Our walking legs have no sideways joints. They sway by rocking on their heels, and this is the pad under the left heel. We need one a year.

Datum is the floor point under the ankle; x is outward, y rearward. The heel's flat aluminium underside is 8 mm above the floor and covers x = -62 to 45, y = 25 to 76. Screw heads, 8 mm across and 1.5 mm deep, stick out of it at x = -28 and x = 28, both at y = 59.

With both feet flat the heel rests at its inner front corner. When the ankle raises the toe by 1.5°, the foot must roll over and stand steadily with a 3° lean outward. The line it rolls over starts on the inner edge at y = 38. All 180 N then stand on the pad, 16 mm from its inner edge and as near as 9 mm to its front edge, and the lean must not get lost in its give.

The pad's underside is the mechanism. It is flat only in a small triangle at the inner front corner, 13 mm along the inner edge and 6.5 mm along the front. From there one plane rises 3° outward and 1.5° rearward, through the inner edge at y = 38. Tipped by those angles, the foot stands on the whole plane.

In plan it is 80 x 51 mm, from the inner edge to x = 18, which keeps it clear of the outer screw head. A 10 mm hole clears the inner one. It is 8 mm thick at the flat and still 2.8 mm at the outer rear corner.

I use NBR of 90 Shore A: it grips, and it is stiff, with a modulus of about 20 MPa. The weight stands near the inner front corner, so at worst only a triangle there bears, 4 x 16 = 64 mm by 4 x 9 = 36 mm. On its 1,150 mm² the 180 N press with 0.16 MPa on average and three times that, 0.47 MPa, at the corner. The 8 mm of rubber give 0.19 mm there; over 64 mm that costs about 0.2° of the 3°, so little of the lean is lost. The outline is cut by laser from 8 mm sheet, the slope is milled with the sheet on an angle plate, and the pad is glued on.

The model, in OpenSCAD:

```openscad
// Left heel pad. 90 Shore A. On two feet the robot stands on its flat front corner; on one foot, on its slope

$fn = 96;

HEEL_Y = 76;
SOLE_INNER = 62;
SOLE_R = 2;
HEEL_BAR = 51;
PAD_T = 8;
HEEL_LEAN = 3;
HEEL_TOE_UP = 1.5;
CREST_Y = 38;
HEEL_PAD_W = 80;
HEEL_PAD_HOLE_D = 10;
CELL_W = 34;
HEEL_CELL_X = 28;
HEEL_CELL_Y = HEEL_Y - CELL_W / 2;
eps = 1;

module rounded(w, h, r) {
    offset(r)
        square([w - 2 * r, h - 2 * r], center = true);
}

// Its hole clears the inner screw head.
module heel_pad_outline() {
    difference() {
        translate([HEEL_PAD_W / 2 - SOLE_INNER, HEEL_Y - HEEL_BAR / 2])
            rounded(HEEL_PAD_W, HEEL_BAR, SOLE_R);
        translate([-HEEL_CELL_X, HEEL_CELL_Y])
            circle(d = HEEL_PAD_HOLE_D);
    }
}

// Everything below the slope through the crest, rising outward and rearward.
module below_heel_slope() {
    outward = tan(HEEL_LEAN);
    rearward = tan(HEEL_TOE_UP);
    translate([-SOLE_INNER, CREST_Y, 0])
        multmatrix([
            [1, 0, 0, 0],
            [0, 1, 0, 0],
            [outward, rearward, 1, 0],
            [0, 0, 0, 1]
        ])
            translate([-eps, -HEEL_BAR, -PAD_T])
                cube([HEEL_PAD_W + 2 * eps, 2 * HEEL_BAR, PAD_T]);
}

difference() {
    linear_extrude(PAD_T)
        heel_pad_outline();
    below_heel_slope();
}
```
